In a classroom kit of 20 mm cubes, a small block lets a wheel turn against its frame. Its two halves meet at a joint plane; this half takes the pin's head.
- Pin: 6.95 mm shank; head 8.6 mm across and 2 mm thick, its underside 7.6 mm from the joint plane. It must not stand proud.
- Other half: turns 0.3 mm away, face to face, at up to 195 rpm.
- Cube: meets the outer face, 10.1 mm from the joint plane. Its window is 12.0 mm square behind a 3.9 mm border, with room beyond to 6.6 mm from the middle. Pupils push the half in and pull it out.
- Loads: 1 N across the axis; up to 35 N along it when pulled apart.
- Cross-section within one 20 mm cell.
- 16,000 a year.

Two things share one axis here: a pin turns in the middle, and a snap grips a cube at the end. I make a cup with a central sleeve, moulded in ABS, which gives the snap its spring.

The outer wall is 1.8 mm thick. The sleeve is about 11 mm across, and its bore narrows from 7.25 to 7.12 mm, so the shank keeps 0.17 to 0.3 mm of play and the core draws out. The rim stops 0.15 mm short of the joint plane, half of the gap.

The end wall is 3.9 mm thick. It holds a pocket 9 mm across and 2.5 mm deep, which sinks the pin's head by 0.5 mm, and the roots of two snap fingers, 2.4 mm under the face. Their barbs are 12.7 mm across and catch 0.35 mm a side. A 35 N pull puts about 2 MPa on the ring under the pin's head.

CAD program (build123d, mm):

```python
"""Axle head."""

import math
from functools import cache
from build123d import *

GRID, BODY, WINDOW, DRAFT, LEAST_DRAFT = 20, 19.8, 12, 1, 0.6
HALF, SHOULDER, BAR = BODY / 2, GRID - BODY / 2, (BODY - WINDOW) / 2
MOUTH = WINDOW + 0.14
LEAD_IN = 0.4
FLOAT = 0.3
SNAP_IN, SNAP_OUT, BARB, BARB_LAND, SNAP_LENGTH, ROOT = 4.75, 5.95, 0.4, 0.2, 5.7, 0.3
FINGER_FROM, FINGER_WIDTH, TAB_FROM, TAB_LENGTH = 0.2, 4.2, 1, 3.4  # offset, so that snaps on neighbouring faces pass each other
FINGER_TIP, SINK, SLIT = 5.65, 2.4, 1  # a finger is rooted under the shoulder, with a slit round it, and strains 1.1 %
BARB_FOOT, BARB_RAMP = BAR - 0.06, 60  # the ramp presses on the window's inner edge: about 11 N to snap on, 27 N to pull off
BARB_OUT, CREST = SNAP_OUT + BARB, BARB_FOOT + BARB / math.tan(math.radians(BARB_RAMP))
WALL = 1.8
PIVOT_BORE = 7.2
PIVOT_GRIP = 7.6
PIVOT_POCKET = 9
PIVOT_LIP = (6, 1.4)
END_PLAY = FLOAT / 2
AXLE_SLEEVE = 11.2
UP = (Align.CENTER, Align.CENTER, Align.MIN)


def lean(depth, angle=DRAFT):
    return depth * math.tan(math.radians(angle))


@cache
def taper(length, width, height, angle=DRAFT):
    """A drafted block that stands on z = 0 and narrows upward; a negative height hangs it below."""
    with BuildPart() as block:
        with BuildSketch():
            Rectangle(length, width)
        extrude(amount=abs(height), taper=angle)
    return block.part if height > 0 else block.part.rotate(Axis.X, 180)


@cache
def post(d, height, angle=LEAST_DRAFT):
    """A drafted round post or hole, d across at z = 0."""
    with BuildPart() as pin:
        Cone(d / 2, d / 2 - lean(abs(height), angle), abs(height), align=UP)
    return pin.part if height > 0 else pin.part.rotate(Axis.X, 180)


@cache
def snap_side():
    """One side of a snap, at +x: a barbed finger that thickens to a filleted root under the shoulder at z = 0, and a guide tab."""
    inner, foot = lambda z: (SNAP_IN + lean(z, LEAST_DRAFT), z), BARB_OUT + SLIT / 2
    with BuildPart() as side:
        with BuildSketch(Plane.XZ.offset(-FINGER_FROM)):
            Polygon(inner(-SINK), (foot, -SINK), (foot, SLIT / 2 - SINK), (BARB_OUT, SLIT / 2 - SINK), (BARB_OUT, 0), (SNAP_OUT, LEAD_IN), (SNAP_OUT, BARB_FOOT),
                    (BARB_OUT, CREST), (BARB_OUT, CREST + BARB_LAND), (FINGER_TIP, SNAP_LENGTH), inner(SNAP_LENGTH), align=None)
            with Locations((foot, SLIT / 2 - SINK)):
                Circle(SLIT / 2, mode=Mode.SUBTRACT)
        extrude(amount=-FINGER_WIDTH)
        with Locations((0, FINGER_FROM + FINGER_WIDTH / 2, -SINK)):
            add(taper(GRID, FINGER_WIDTH, HALF, LEAST_DRAFT), mode=Mode.INTERSECT)
        with BuildPart() as tab:
            with BuildSketch(Plane.XZ):
                Polygon(inner(-ROOT), (SNAP_OUT, -ROOT), (SNAP_OUT, TAB_LENGTH), inner(TAB_LENGTH), align=None)
            extrude(amount=HALF)
            with Locations((0, -(TAB_FROM + SNAP_OUT) / 2, -ROOT)):
                add(taper(GRID, SNAP_OUT - TAB_FROM + 2 * lean(ROOT, LEAST_DRAFT), HALF, LEAST_DRAFT), mode=Mode.INTERSECT)
            top = tab.edges().group_by(Axis.Z)[-1]
            chamfer([top.sort_by(Axis.X)[-1], top.sort_by(Axis.Y)[0]], LEAD_IN)
    return side.part


@cache
def snap():
    """A snap that points up from z = 0, its fingers at +x and -x."""
    with BuildPart() as both:
        with PolarLocations(0, 2):
            add(snap_side())
    return both.part


@cache
def snap_relief():
    """The pockets in which a snap's fingers are rooted, below z = 0."""
    with BuildPart() as pockets:
        with PolarLocations(0, 2):
            with Locations(((SNAP_IN + BARB_OUT) / 2, (MOUTH / 2 - TAB_FROM) / 2)):
                add(taper(BARB_OUT - SNAP_IN + 2 * SLIT, MOUTH / 2 + TAB_FROM, -SINK, LEAST_DRAFT))
    return pockets.part


def add_snap():
    """Roots a snap in the part that is being built, at each of its present locations."""
    add(snap_relief(), mode=Mode.SUBTRACT)
    add(snap())


def axle_cup(lipped):
    """A cup with a snap; two of them turn against each other on a pivot pin, which catches behind the lip of one."""
    depth = SHOULDER - END_PLAY - BAR
    with BuildPart() as half:
        with Locations((0, 0, END_PLAY)):
            add(taper(BODY, BODY, SHOULDER - END_PLAY, LEAST_DRAFT))
            add(taper(BODY - 2 * WALL, BODY - 2 * WALL, depth, LEAST_DRAFT), mode=Mode.SUBTRACT)
        with Locations((0, 0, SHOULDER - BAR)):
            add(post(AXLE_SLEEVE, -depth))
        add(post(PIVOT_BORE + 0.05, PIVOT_GRIP - PIVOT_LIP[1] if lipped else PIVOT_GRIP, 0.5), mode=Mode.SUBTRACT)
        Cylinder(PIVOT_LIP[0] / 2, SHOULDER, align=UP, mode=Mode.SUBTRACT)
        with Locations((0, 0, SHOULDER)):
            add(post(PIVOT_POCKET, PIVOT_GRIP - SHOULDER), mode=Mode.SUBTRACT)
            add_snap()
    return half.part


@cache
def make_axle_head():
    return axle_cup(False)


result = make_axle_head()
```
